An air cylinder's front end needs a cover that guides and seals the rod and stops the piston. Depths count from the body's front face.
- Body: bore 40; a 42 mm seat ends at depth 6.35; a snap ring's groove lies at 2.5 to 4.35. The ring's lugs reach in to 32.7 mm diameter.
- Air enters the bore through a 3 mm drilling centred at depth 12. It must reach the piston at its stop.
- Rod: 16 f8.
- Bought parts to hold: bush 16 x 18 x 6, U-cup 16 x 22 x 2.4, snap-in wiper 16 x 22 x 1.6, O-ring 37.5 x 1.5 against the bore.
- The piston stack stops at depth 13.6, and must not touch the bush.
- Load: 2.0 kN outward at 1.6 MPa.
- Nothing may stand out of the front face.

Rod and bore must share an axis, so the cover is turned from 6061-T6 with every seat cut in one chucking, then anodised.

From outside in come a 0.6 mm lip that holds the wiper, a land, the U-cup's groove, a second land and the bush seat. Both lands are bored 16.4, which leaves a gap of only 0.2 mm a side behind the seal's heel. The bush seat is 6.3 deep, so the 6 mm bush stays below the stop face.

A 39.92 spigot centres the cover in the bore. Its groove squeezes the O-ring from 1.5 to 1.15 mm, or 23 percent. The 2 mm flange fills the seat behind the snap ring, and the 28 mm outer boss passes inside the ring's lugs, ending 1.5 mm below the face.

Beyond the spigot the cover narrows to 26 mm, so air from the drilling surrounds the stop. That stop face bears 2000 / 234 mm² = 9 MPa.

The model, in OpenSCAD:

```openscad
// Rod cover. Z runs inward from the face of its boss, which lies at depth 1.5 in the body.

$fn = 180;
eps = 0.01;

BORE = 40;
FRONT_RING = [44.5, 1.85, 1.75, 5.9, 4.1, 7.1];  // 42 x 1.75
EDGE = 0.3;  // chamfer of turned edges
FRONT_SEAT_D = 42;
FRONT_MARGIN = 2.5;  // from the face to the ring's groove
FRONT_FLANGE = 2;  // the seat ends short of the front port
FRONT_SEAT = FRONT_MARGIN + FRONT_RING[1] + FRONT_FLANGE;
COVER_PLAY = 0.08;
FLANGE_D = FRONT_SEAT_D - 0.2;  // its inner chamfer clears the radius in the seat's corner
SPIGOT_D = BORE - COVER_PLAY;  // centres the rod cover in the bore itself
SPIGOT_L = 4;
BOSS_D = 28;
BOSS_R = 0.4;  // at its root
BOSS_SUNK = 1.5;  // below the mounting face
STOP_D = 26;  // round it the air reaches the piston at the end of its travel
CORD_GROOVE_W = 2;
CORD_GROOVE_DEPTH = 1.15;  // from the face that is sealed
CORD_LAND = 0.8;
COVER_GROOVE_D = BORE - 2 * CORD_GROOVE_DEPTH;
WIPER_MOUTH_D = 20;
WIPER_LIP = 0.6;
WIPER_GROOVE_W = 1.2;
SEAL_BACK = 0.8;  // the land that backs the rod seal
SEAL_GROOVE_D = 22;  // the wiper's too
SEAL_GROOVE_W = 2.6;
ROD_CLEAR_D = 16.4;  // both lands: a gap of 0.2 behind the seal's heel
BUSH_STOP = 0.6;
BUSH_D = 18;  // wrapped bush, ISO 3547
BUSH_L = 6;
BUSH_SEAT_D = BUSH_D + 0.02;  // mid H7 once anodised; the bush in it leaves the rod 0.01 to 0.1 of play
BUSH_SEAT = BUSH_L + 0.3;  // the piston never strikes the bush
SEAL_Z = WIPER_LIP + WIPER_GROOVE_W + SEAL_BACK;
ROD_SIZE = 16;
ROD_COVER_BOSS = FRONT_SEAT - FRONT_FLANGE - BOSS_SUNK;
ROD_COVER_FLANGE = FRONT_SEAT - BOSS_SUNK;
ROD_COVER_SPIGOT = ROD_COVER_FLANGE + SPIGOT_L;
ROD_COVER_GROOVE = ROD_COVER_SPIGOT - CORD_LAND - CORD_GROOVE_W / 2;
ROD_COVER_L = SEAL_Z + SEAL_GROOVE_W + BUSH_STOP + BUSH_SEAT;

// A cylinder's side as [radius, z], with both edges broken.
function chamfered(radius, z0, z1) =
    [[radius - EDGE, z0], [radius, z0 + EDGE], [radius, z1 - EDGE], [radius - EDGE, z1]];

// A groove between two diameters, to be taken out of the half section.
module ring_groove(d0, d1, z0, width) {
    translate([d0 / 2, z0])
        square([(d1 - d0) / 2, width]);
}

boss = BOSS_D / 2;
stop = STOP_D / 2;
seat = BUSH_SEAT_D / 2;
spigot = SPIGOT_D / 2;
mouth = WIPER_MOUTH_D / 2;
land = ROD_CLEAR_D / 2;

// The fillet at the boss's root.
boss_root = [for (i = [0:8]) let (a = 180 - i * 90 / 8)
    [boss + BOSS_R + BOSS_R * cos(a), ROD_COVER_BOSS - BOSS_R + BOSS_R * sin(a)]];

rotate_extrude()
    difference() {
        polygon(concat(
            [[mouth + EDGE / 2, 0], [boss - EDGE, 0], [boss, EDGE]],
            boss_root,
            chamfered(FLANGE_D / 2, ROD_COVER_BOSS, ROD_COVER_FLANGE),
            [[spigot, ROD_COVER_FLANGE],
             [spigot, ROD_COVER_SPIGOT - EDGE], [spigot - EDGE, ROD_COVER_SPIGOT],
             [stop, ROD_COVER_SPIGOT], [stop, ROD_COVER_L - EDGE], [stop - EDGE, ROD_COVER_L],
             [seat + EDGE, ROD_COVER_L], [seat, ROD_COVER_L - 2 * EDGE], [seat, ROD_COVER_L - BUSH_SEAT],
             [land, ROD_COVER_L - BUSH_SEAT], [land, WIPER_LIP + eps], [mouth, WIPER_LIP + eps],
             [mouth, EDGE / 2]]
        ));
        ring_groove(ROD_SIZE, SEAL_GROOVE_D, WIPER_LIP, WIPER_GROOVE_W);
        ring_groove(ROD_SIZE, SEAL_GROOVE_D, SEAL_Z, SEAL_GROOVE_W);
        ring_groove(COVER_GROOVE_D, BORE, ROD_COVER_GROOVE - CORD_GROOVE_W / 2, CORD_GROOVE_W);
    }
```
